- Closes the middle of a mobile carrier's rear end, between two corner skirts, and frames what the staff use there.
- Datum: x from the carrier's middle, to the right as seen from behind; heights above the floor.
- Seams with the corner skirts at x = ±837, each 2 mm wide.
- Outer face 100 mm behind the frame's end tube; the deck's underside is at 293.
- A safety scanner looks along this end. From 213 mm up, a depth of at least 90 mm must stay free.
- M6 threads at x = ±817, heights 115 and 252; the upper ones are in the end tube.
- Openings, all centred at height 143: 113 x 78 mm at x = 300 (stop button) and x = 560 (main switch), 130 x 80 at x = -300 (radio), and 130 x 100 at x = 0, for a hook to reach a towing eye.
- Knocks from feet and trolleys. 120 a year.

One sheet can do the whole job if it is folded like a step. The lower wall runs from 75 to 213 mm. A ledge then goes 98 mm inward, and an upper band rises to 292 mm, flat against the end tube. The scanner's beams pass in that step, and the two folds stiffen a sheet 1,672 mm long.

I use 2 mm DC01, laser-cut and folded with a 2 mm inside radius. At 120 a year, a press tool for this one length has no place.

All four openings are cut in the flat. The tallest, for the towing hook, ends at 193 mm, well short of the fold. Their corners are rounded to 3 mm.

Four 6.6 mm holes hold the skirt, two at each end, so it comes off with four screws.

CAD program (FreeCAD, mm):

```python
"""Rear skirt, seen from behind: x to the right from the carrier's middle, y the height above the floor, z outward from the lower wall's inner face."""

import FreeCAD as App
import Part
from FreeCAD import Vector

CLEAR = {3: 3.4, 4: 4.5, 5: 5.5, 6: 6.6, 8: 9, 10: 11, 12: 13.5, 16: 17.5}
SEAM = 2
TOW_WINDOW = (130, 100)
SHEET = 2
SKIRT_LOW = 75
LEDGE_Z = 213
BAND_TOP = 292
BAND_IN = 98
END_SEAM = 837
SKIRT_SCREW_IN, SKIRT_SCREW_Z, BAND_SCREW_Z = 20, 115, 252
CONTROL_Z = 143
STOP_POD = (113, 78)
REAR_STOP_X, RADIO_X, RADIO = 300, -300, (130, 80, 30)
ISOLATOR_X = 560
BOTH = (-1, 1)


def folded(near, far, near_radii, far_radii):
    """The section of a sheet with right-angled folds, from the corner points of its two faces."""
    near, far = ([Vector(0, y, z) for y, z in points] for points in (near, far))
    sides = []
    for points, radii in ((near, near_radii), (far, far_radii)):
        side = []
        here = points[0]
        for corner, after, r in zip(points[1:], points[2:], radii):
            u, v = (corner - here).normalize(), (after - corner).normalize()
            start, end = corner - u * r, corner + v * r
            middle = corner + (v - u) * r + (u - v).normalize() * r
            side.append(Part.makeLine(here, start))
            side.append(Part.Arc(start, middle, end).toShape())
            here = end
        side.append(Part.makeLine(here, points[-1]))
        sides.append(side)
    near_side, far_side = sides
    first = Part.makeLine(far[0], near[0])
    last = Part.makeLine(near[-1], far[-1])
    return Part.Face(Part.Wire([*near_side, last, *reversed(far_side), first]))


GAP = SEAM / 2
length = 2 * END_SEAM
windows = [*((x, CONTROL_Z, STOP_POD) for x in (REAR_STOP_X, ISOLATOR_X)), (0, CONTROL_Z, TOW_WINDOW), (RADIO_X, CONTROL_Z, RADIO)]

t, band = SHEET, -BAND_IN
section = folded([(SKIRT_LOW, 0), (LEDGE_Z - t, 0), (LEDGE_Z - t, band), (BAND_TOP, band)], [(SKIRT_LOW, t), (LEDGE_Z, t), (LEDGE_Z, band + t), (BAND_TOP, band + t)], [t, 2 * t], [2 * t, t])
half = length / 2 - GAP
skirt = section.translated(Vector(-half, 0, 0)).extrude(Vector(2 * half, 0, 0))

cutters = []
for x, y, size in windows:
    w, h = size[:2]
    window = Part.makeBox(w, h, 3 * t, Vector(x - w / 2, y - h / 2, -t))
    corners = [e for e in window.Edges if e.BoundBox.ZLength > 2 * t]
    cutters.append(window.makeFillet(3, corners))
for s in BOTH:
    for y in (SKIRT_SCREW_Z, BAND_SCREW_Z):
        cutters.append(Part.makeCylinder(CLEAR[6] / 2, BAND_IN + 3 * t, Vector(s * (length / 2 - SKIRT_SCREW_IN), y, band - t)))

result = skirt.cut(cutters)
Part.show(result)
```
